This post forms the front left corner of a bedside cabinet and is also its leg. Heights are from the floor, other sizes from the post's upright axis.

- The top board rests on it at 695 mm. A felt pad, 20 across and 1 thick, goes under it.
- Four rails, 18 thick, meet it. Their shoulders and outer faces lie 21 from the axis.
- The rails' upright, round-ended tenons are 19.8 x 7.8 and 25 long, centred 12 from the axis toward the outside: at heights 292 and 592 on the right face, 296 and 677 on the rear face.
- Between the two side rails, a 7.5 mm panel in the plane of their tenons reaches 6 past the shoulders and may swell 2 more.
- No rail lies below 278.
- Loads: 500 N down; 100 N at the foot from any side.
- It must match red-brown, satin bed posts with turned shapes.
- 200 a year.

The 100 N at the foot bends the leg most just under the case, so post and leg are one length of acacia with the grain running through. The rails fix the upper part at 42 mm square.

The leg is turned on a CNC lathe first. It starts 22 mm across at the pad, passes two small rings, and swells to about 41 under the case. The neck there is 31.5 across: 100 N x 262 mm / 3,070 mm³ = 8.5 MPa, which hardwood bears easily.

Then both inner faces are routed. The mortises are 20 x 8 with round ends, as the cutter leaves them, and 26 deep, so glue has 1 mm at the bottom. As they lie toward the outer faces, they pass each other with about 4 mm of wood between. An 8 x 8 mm groove joins the two side mortises and leaves the panel its 2 mm to swell. The upright corners are rounded to 1.5 mm. Stain and satin lacquer match the bed.

The model, in CadQuery:

```python
"""Front left post. Post and leg in one length, for the corner toward sx, sy."""

import math

import cadquery as cq

HEIGHT = 710
TOP_T = 15
POST, LEG = 42, 278
RAIL_H = 36
OPENING_H = 256
EASE = 1.5  # radius of the post's upright corners; other edges are eased by hand but drawn sharp
RAIL_T = 18
MORTISE_W, MORTISE_L, GLUE_ROOM = 8, 20, 1  # round-ended mortises
TENON_L = 25
GROOVE = 8
DECK_EDGE = 12
PAD_T = 1
LEG_SHAPE = [(11, PAD_T, 0), (12.5, 18.5, 2), (15, 21.5, 2.5), (12.5, 24.5, 2),  # foot, lower ring
             (12.5, 35.5, 2), (16, 39, 3), (13, 42.5, 2), (18, 160, 5000),  # upper ring, taper
             (20.5, 254.5, 3), (18.5, 256.5, 2), (18.5, 259, 2),  # shoulder, bead
             (15, 262, 2), (20.5, 269, 4), (20.5, LEG, 0)]  # neck, collar
SILL, CASE_TOP = LEG + RAIL_H, HEIGHT - TOP_T
LINTEL = SILL + OPENING_H
TENON_DROP = DECK_EDGE + MORTISE_L / 2
LOW_Z, SILL_Z, MID_Z, HIGH_Z = LEG + RAIL_H / 2, SILL - TENON_DROP, LINTEL + TENON_DROP, CASE_TOP - RAIL_H / 2


def turned(shape):
    """Revolve a line of (radius, height, corner radius) points about the Z axis."""
    outline = cq.Workplane("XZ").moveTo(0, shape[0][1]).lineTo(*shape[0][:2])
    for before, (r, z, radius), after in zip(shape, shape[1:], shape[2:]):
        corner = cq.Vector(r, z)
        back = (cq.Vector(*before[:2]) - corner).normalized()
        ahead = (cq.Vector(*after[:2]) - corner).normalized()
        half = back.getAngle(ahead) / 2
        start = corner + back * (radius / math.tan(half))
        end = corner + ahead * (radius / math.tan(half))
        middle = corner + (back + ahead).normalized() * (radius / math.sin(half) - radius)
        outline = outline.lineTo(start.x, start.y).threePointArc((middle.x, middle.y), (end.x, end.y))
    return (
        outline.lineTo(*shape[-1][:2])
        .lineTo(0, shape[-1][1])
        .close()
        .revolve(360, (0, 0, 0), (0, 1, 0))
    )


sx = -1
sy = -1

inset = (POST - RAIL_T) / 2  # offset of the rails from the post's axis
side_face = cq.Workplane("XZ", origin=(0, -sy * POST / 2, 0))
rail_face = cq.Workplane("YZ", origin=(-sx * POST / 2, 0, 0))

side_mortises = (
    side_face.pushPoints([(sx * inset, LOW_Z), (sx * inset, HIGH_Z)])
    .slot2D(MORTISE_L, MORTISE_W, 90)
    .extrude(TENON_L + GLUE_ROOM, both=True)
)
rail_mortises = (
    rail_face.pushPoints([(sy * inset, SILL_Z), (sy * inset, MID_Z)])
    .slot2D(MORTISE_L, MORTISE_W, 90)
    .extrude(TENON_L + GLUE_ROOM, both=True)
)
side_groove = (
    side_face.pushPoints([(sx * inset, (LOW_Z + HIGH_Z) / 2)])
    .slot2D(HIGH_Z - LOW_Z + MORTISE_W, MORTISE_W, 90)
    .extrude(GROOVE, both=True)
)

post = (
    cq.Workplane("XY", origin=(0, 0, LEG))
    .rect(POST, POST)
    .extrude(CASE_TOP - LEG)
    .edges("|Z")
    .fillet(EASE)
    .union(turned(LEG_SHAPE))
    .cut(side_mortises)
    .cut(rail_mortises)
    .cut(side_groove)
)

result = post
```
